- Job: the right-hand pivot at the root of a swinging arm that carries a child's leg.
- Datum: the pivot axis, in the arm's middle plane. The bed lies 20 mm below the axis.
- A brass bush, 16.05 mm outside and 14 mm long, is pressed in from 11 mm inside the middle plane. The axle's screw head, 13 mm across, reaches 8.2 mm outside it.
- A self-adhesive rubber cap, 30 x 2 mm, hides the screw.
- The arm's 14 mm rod lies square to the axis, 20 mm above it, and ends 8 mm past it. An M4 set screw from the inner side presses on a flat centred 12.5 mm from the rod's end.
- Load: 225 N at the pivot, which bends the rod by 4.7 N m where it leaves the block.
- The arm turns slowly from 13 to 90 degrees. Wiped with disinfectant.
- Yearly need: 300.

Two bores at right angles, 20 mm apart, decide this part. I mill it from aluminium plate in three set-ups and anodise it; 300 a year would not repay a casting tool.

The lower end is rounded to 17 mm about the pivot, so it turns 3 mm clear of the bed. The block is 22 mm thick, which leaves 3.9 mm beside the rod. Between the 16 mm bush bore and the rod's bore 4.9 mm remains.

The rod's socket is 14.1 mm wide and 25 mm deep, to carry the 4.7 N m. The M4 hole enters from the inner face and meets the rod's flat. The outer face has a recess 30.2 mm wide and 2 mm deep, so the cap lies flush above the screw head. The edges round both faces are chamfered by 1 mm for wiping; the upper hip-side corner has a 7 mm bevel. The upper edge above the rod's mouth has the same 1 mm chamfer; with the faces' edges alone broken, 20 mm of it would stay a sharp right angle.

The model, in OpenSCAD:

```openscad
// Right hip block.

$fn = 96;
eps = 0.01;

BLOCK_R = 17;
BLOCK_W = 22;
BLOCK_TOP = 30;
BLOCK_BEVEL = 7;
BLOCK_SOCKET = 25;
BLOCK_EDGE = 1;  // chamfer round both faces and above the rod's mouth
CAP_D = 30;
CAP_T = 2;
HIP_BUSH = [16, 14];
ROCKER_OFFSET = 20;
ROD_D = 14;

// A place on one side of the block, whose z axis points away from the block's middle plane; side 1 is the outer side.
module outward(side, x, y, z) {
    translate([x, side * y, z]) rotate([-90 * side, 0, 0]) children();
}

// The mouth of the rod's socket, whose z axis points out of the block.
module rod_mouth() {
    translate([-BLOCK_R, 0, ROCKER_OFFSET]) rotate([0, -90, 0]) children();
}

module hole(d, depth) {
    translate([0, 0, -depth]) cylinder(d = d, h = depth + eps);
}

// A chamfer at the mouth of a bore.
module lead_in(d, size = 0.5) {
    translate([0, 0, -2 * size])
        cylinder(r1 = d / 2 - size, r2 = d / 2 + size + eps, h = 2 * size + eps);
}

// A hole right through, to both sides of its place.
module across(d, length) {
    rotate([90, 0, 0]) cylinder(d = d, h = length + 2 * eps, center = true);
}

module block_outline() {
    polygon([
        [BLOCK_R, 0], [BLOCK_R, BLOCK_TOP - BLOCK_BEVEL], [BLOCK_R - BLOCK_BEVEL, BLOCK_TOP],
        [BLOCK_EDGE - BLOCK_R, BLOCK_TOP], [-BLOCK_R, BLOCK_TOP - BLOCK_EDGE], [-BLOCK_R, 0],
    ]);
    circle(r = BLOCK_R);
}

module block_body() {
    rotate([90, 0, 0]) hull() {
        linear_extrude(BLOCK_W - 2 * BLOCK_EDGE, center = true) block_outline();
        linear_extrude(BLOCK_W, center = true) offset(delta = -BLOCK_EDGE) block_outline();
    }
}

BLOCK_SET_SCREW = [-BLOCK_R + BLOCK_SOCKET / 2, ROCKER_OFFSET];
side = 1;

difference() {
    block_body();
    across(HIP_BUSH[0], BLOCK_W);
    outward(side, 0, BLOCK_W / 2, 0) hole(CAP_D + 0.2, CAP_T);
    rod_mouth() hole(ROD_D + 0.1, BLOCK_SOCKET);
    outward(-side, 0, BLOCK_W / 2, 0) lead_in(HIP_BUSH[0]);
    rod_mouth() lead_in(ROD_D + 0.1);
    outward(-side, BLOCK_SET_SCREW[0], BLOCK_W / 2, BLOCK_SET_SCREW[1]) hole(4, BLOCK_W / 2);
}
```
